Each folding arm of a drone is locked straight by a ring that a bare hand turns. Distances run outward along the arm from the fold's pin, in mm.

1. The fixed bracket ends in a taper, 30.4 in diameter at 16 and widening by 3 degrees a side back to a square shoulder at 4.5.
2. The arm's socket butts against it at 16. It has an M30 x 1.5 outside thread from 24.5 to 45, and an O-ring at 19.5 that stands about 31 in diameter.
3. A 25 mm tube continues from the socket.
4. Locked, there must be no play. Thrust closes the joint. The lock resists the arm's weight, 3.6 N m in a 2 g landing.
5. Unlocked, nothing crosses the joint at 16, and the ring stays on the arm.
6. Wet or gloved hands, outdoors.
7. 1,800 a year.

A thread at one end and a taper at the other let the hand's turn pull out all play. The mouth copies the bracket's 3 degree taper, which is shallow enough to stay wedged. It starts at 5.5 mm, 1 mm short of the shoulder, so the taper seats first.

Eight turns move it 12 mm, and the mouth then stands at 17.5 mm, past the joint. The thread is 16.5 mm long, so nearly half of it is still engaged there. Behind the taper the bore is 30.4 mm, which squeezes the O-ring lightly and brakes the sleeve against vibration. A lip bored 25.5 mm closes the outer end round the tube.

It is round throughout, so I turn it from 6061 tube and anodise it. The outside is 36 mm, which leaves 2.8 mm of wall over the plain bore. Eight milled flutes, 0.6 mm deep, give wet fingers a hold.

The part in build123d (millimetres):

```python
"""Lock sleeve. It runs on the socket's thread, which drives its tapered mouth onto the bracket's cone."""

import math
from build123d import *

BUTT = 16  # the faces that the rotor's thrust presses together
CONE_TIP_D, CONE_ANGLE = 30.4, 3  # the taper that the sleeve wedges on
LOCK_THREAD = 30
SLEEVE_D, SLEEVE_FROM, SLEEVE_TO, SLEEVE_NOSE_D, SLEEVE_TAPER = 36, 5.5, 49, 31, 5
SLEEVE_LIP_AT, SLEEVE_LIP_BORE, SLEEVE_THREAD_FROM, SLEEVE_THREAD_TO = 46, 25.5, 25.5, 42
FLUTES, FLUTE_D, FLUTE_DEPTH, FLUTE_FROM = 8, 14, 0.6, 10
EDGE = 0.5  # lead-ins and broken edges


def turned(profile, axis=Axis.Z):
    """A solid of revolution from (radius, along) points."""
    with BuildPart() as body:
        with BuildSketch(Plane.XZ):
            Polygon(*(profile if axis == Axis.Z else [(along, radius) for radius, along in profile]), align=None)
        revolve(axis=axis)
    return body.part


def cone_at(x):
    """The taper's radius there, and that place."""
    return CONE_TIP_D / 2 + (BUTT - x) * math.tan(math.radians(CONE_ANGLE)), x


SLEEVE_OUTSIDE = [(SLEEVE_D / 2 - EDGE, SLEEVE_FROM), (SLEEVE_D / 2, SLEEVE_FROM + EDGE), (SLEEVE_D / 2, SLEEVE_TO - SLEEVE_TAPER), (SLEEVE_NOSE_D / 2, SLEEVE_TO)]
SLEEVE_MOUTH = [cone_at(BUTT), cone_at(SLEEVE_FROM + EDGE), (cone_at(SLEEVE_FROM + EDGE)[0] + EDGE, SLEEVE_FROM)]

bore = CONE_TIP_D / 2
inside = [(SLEEVE_LIP_BORE / 2, SLEEVE_TO), (SLEEVE_LIP_BORE / 2, SLEEVE_LIP_AT), (bore, SLEEVE_LIP_AT), (bore, SLEEVE_THREAD_TO), (LOCK_THREAD / 2, SLEEVE_THREAD_TO),
          (LOCK_THREAD / 2, SLEEVE_THREAD_FROM), (bore, SLEEVE_THREAD_FROM), *SLEEVE_MOUTH]
with BuildPart() as sleeve:
    add(turned(SLEEVE_OUTSIDE + inside, Axis.X))
    with BuildSketch(Plane.YZ.offset(FLUTE_FROM)):
        with PolarLocations((SLEEVE_D + FLUTE_D) / 2 - FLUTE_DEPTH, FLUTES, 180 / FLUTES):
            Circle(FLUTE_D / 2)
    extrude(amount=SLEEVE_TO, mode=Mode.SUBTRACT)

result = sleeve.part
```
